Job: reinforce the tail of a quadcopter's 1.5 mm lid, where it takes knocks in a crash and where a video aerial can stand. All positions are in mm from the middle of the motor square, with the tail towards +y.

- Two M3 screws at (±7.8, 70) clamp it onto the lid.
- The lid's edge runs from (±14, 59.8) by corners at (±11, 75.5), radius 20, and (±6.3, 81.8), radius 6, to a small notch in the end at x 0.
- An upright aerial on a 1/4-36 socket passes through at (0, 72.2) and pulls with up to 1.3 N.
- A cable tie holds the aerial's lead in the notch, through lid and bumper, at (±3.5, 79.4).
- Two tab slots in the lid, at x ±8.5 and between y 62.6 and 65.4, are to be covered.
- It must not screen the aerial.

An aerial stands in this piece, so it should not conduct. Phenolic laminate is an insulator, and a 1.5 mm sheet doubles the lid where it takes knocks, for about 1 g.

The router follows the lid's own edge and notch, so the two layers share a knock and leave no lip to catch grass. The 6.5 mm hole clears the 1/4-36 thread. Two slots of 2.8 × 2 mm pass the cable tie through both layers.

The front edge lies ahead of the tab slots and so covers them. It is hollowed by 2 mm, with its corners rounded to 1.5 mm. The two screws that hold the lid also hold this piece, so it needs no fixing of its own.

The part in build123d (millimetres):

```python
"""Tail bumper."""

from build123d import *

PLATE_T = 1.5  # sold to 0.1 either way: each lot is gauged, and the tab slots follow this size
M3_CLEAR = 3.2  # ISO 273 fine
SMA_D = 6.5  # takes an SMA bulkhead socket, 1/4-36
TAIL_POST = (7.8, 70)
TAIL_ROOT = (14, 59.8)
TAIL = [(11, 75.5, 20), (6.3, 81.8, 6), (3, 82.6, 1)]  # the top plate's and the tail bumper's
TAIL_NOTCH = (0, 78.6, 2.5)
TAIL_LEAD_Y = 83.5  # middle of an aerial lead that is tied into the notch
AERIAL_Y = 72.2
TIE_W, TIE_L = 2, 2.8
TAIL_TIE_R, TAIL_TIE_ANGLE = 5.4, 41
TAIL_BUMPER_SAG, TAIL_BUMPER_R = 2, 1.5


def pairs(*places):
    """Each place and its twin on the other side."""
    return [(side * x, y) for x, y in places for side in (1, -1)]


def flipped(corners):
    """The same corners on the other side, walked the other way."""
    return [(-x, y, r) for x, y, r in reversed(corners)]


def outline(corners):
    """The face inside a closed run of rounded corners."""
    with BuildSketch(mode=Mode.PRIVATE) as shape:
        with BuildLine():
            FilletPolyline([c[:2] for c in corners], radius=[c[2] for c in corners], close=True)
        make_face()
    face = shape.face()
    return face if face.normal_at().Z > 0 else -face


def tie_slots(centre, way, radius, angle):
    """Two slots for a cable tie round the notch at centre; way points into the plate."""
    with BuildSketch(mode=Mode.PRIVATE) as slots:
        with Locations(centre):
            with PolarLocations(radius, 2, way - angle, 2 * angle, endpoint=True):
                SlotOverall(TIE_L, TIE_W, rotation=90)
    return slots.sketch


def tail_cuts():
    """What passes through both the top plate and the tail bumper: tie slots and aerial hole."""
    with BuildSketch(mode=Mode.PRIVATE) as cuts:
        with Locations((0, AERIAL_Y)):
            Circle(SMA_D / 2)
        add(tie_slots((0, TAIL_LEAD_Y), -90, TAIL_TIE_R, TAIL_TIE_ANGLE))
    return cuts.sketch


x, y = TAIL_ROOT
half = [(x, y, 0), *TAIL]
hollow_r = (x**2 + TAIL_BUMPER_SAG**2) / (2 * TAIL_BUMPER_SAG)
with BuildPart() as bumper:
    with BuildSketch() as plan:
        add(outline([*half, TAIL_NOTCH, *flipped(half)]))
        with Locations((0, y + TAIL_BUMPER_SAG - hollow_r)):
            Circle(hollow_r, mode=Mode.SUBTRACT)
        fillet(plan.vertices().group_by(Axis.Y)[0], TAIL_BUMPER_R)
        add(tail_cuts(), mode=Mode.SUBTRACT)
    extrude(amount=PLATE_T)
    with Locations(pairs(TAIL_POST)):
        Hole(M3_CLEAR / 2)

result = bumper.part
```
